Please design the right-hand end wall of an outdoor grill hood. Measure forward and up from the lower rear corner of its outer face.

The front panel butts against its inner face. That panel's outside stands upright at 762 forward to a height of 98, then runs straight to 380.5 forward, 457.2 up. It has inward returns, 19 mm wide at the bottom and 16 mm at the top, which must end neatly at this wall.

The top panel lies 1.21 mm below the 457.2 level, with 3.4 mm holes at 10, 121, 232 and 343 forward. The rear panel lies 1.21 mm in from the back plane, with holes at 70, 182, 294 and 406 up. Both rows are 8.5 mm in from your outer face.

In the overload case this wall carries 950 N, taken 380 mm from the rear. It is a show face, exposed to rain. We need 1,500 a year.

The outline follows the front panel, so the free choices are sheet, flanges and joints. I use brushed 304, 1.21 mm thick, laser cut and bent on a brake.

The load acts in the plane of the web. At the wall, 950 × 380 / (1.21 × 451² / 6) gives about 9 N/mm², so thin sheet is enough.

Three edges turn inward: 16 mm at the top and rear, to lap the two panels and take their rivets, and 19 mm at the bottom to match the front's return. The front edges stay flat. There the front panel's end butts inside, and the seam is TIG welded and ground flush, with no fastener on show.

Flanges stop 3.7 mm short of the rear corners so that the bends do not run into each other. At the front they are cut at 45° with a 0.3 mm gap for the mitre. All bends share a 1.5 mm inside radius.

The model, in CadQuery:

```python
"""Right side."""

import cadquery as cq

T, R = 1.21, 1.5
BEND = R + T
GAP, RELIEF = 0.3, 1
RIVET_HOLE = 3.4
DEPTH = 762
HEIGHT = 457.2
BAND, TOP_DEPTH, FLANGE = 98, 380.5, 16
RIM = 19
RIVET_INSET = 8.5
SIDE_RIVETS = [-10 - 111 * i for i in range(4)]
REAR_RIVETS = [70 + 112 * i for i in range(4)]  # heights


def flange(a, b, high):
    """A flange bent up along a-b from a sheet on z = 0 that lies to the left."""
    along = cq.Vector(*b, 0) - cq.Vector(*a, 0)
    plane = cq.Plane(origin=(*b, 0), xDir=along.cross(cq.Vector(0, 0, 1)), normal=along * -1)
    return (
        cq.Workplane(plane)
        .moveTo(-BEND - RELIEF, 0)
        .lineTo(-BEND, 0)
        .tangentArcPoint((0, BEND), relative=False)
        .lineTo(0, high)
        .lineTo(-T, high)
        .lineTo(-T, BEND)
        .tangentArcPoint((-BEND, T), relative=False)
        .lineTo(-BEND - RELIEF, T)
        .close()
        .extrude(along.Length)
    )


def bore(plane, places, d, depth=3 * T):
    """Round cutters that reach to both sides of a plane."""
    return plane.pushPoints(places).circle(d / 2).extrude(depth, both=True)


def make_left_side():
    """Lies on its outer face: x runs toward the wall, y up."""
    corner, run = BEND + RELIEF, (DEPTH - TOP_DEPTH) / (HEIGHT - BAND)
    rim_end, top_end = BEND + R + GAP - DEPTH, BEND + GAP - TOP_DEPTH
    part = (
        cq.Workplane("XY")
        .polyline([
            (-DEPTH, BEND),
            (-corner, BEND),
            (-corner, HEIGHT - BEND),
            (-TOP_DEPTH - BEND * run, HEIGHT - BEND),
            (-DEPTH, BAND),
        ])
        .close()
        .extrude(T)
        .edges(cq.selectors.NearestToPointSelector((-DEPTH, BAND, T / 2)))
        .fillet(BEND)
        .union(flange((rim_end, 0), (-corner, 0), RIM))
        .union(flange((0, corner), (0, HEIGHT - corner), FLANGE))
        .union(flange((-corner, HEIGHT), (top_end, HEIGHT), FLANGE))
    )
    for y, x in ((0, rim_end), (HEIGHT, top_end)):  # mitres
        part = part.cut(
            cq.Workplane("XZ", origin=(0, y, 0))
            .polyline([(x, BEND), (x + RIM, BEND + RIM), (x, BEND + RIM)])
            .close()
            .extrude(T, both=True)
        )
    top = cq.Workplane("XZ", origin=(0, HEIGHT, 0))
    part = part.cut(bore(top, [(x, RIVET_INSET) for x in SIDE_RIVETS], RIVET_HOLE))
    return part.cut(bore(cq.Workplane("YZ"), [(y, RIVET_INSET) for y in REAR_RIVETS], RIVET_HOLE))


result = make_left_side().mirror("XY")
```
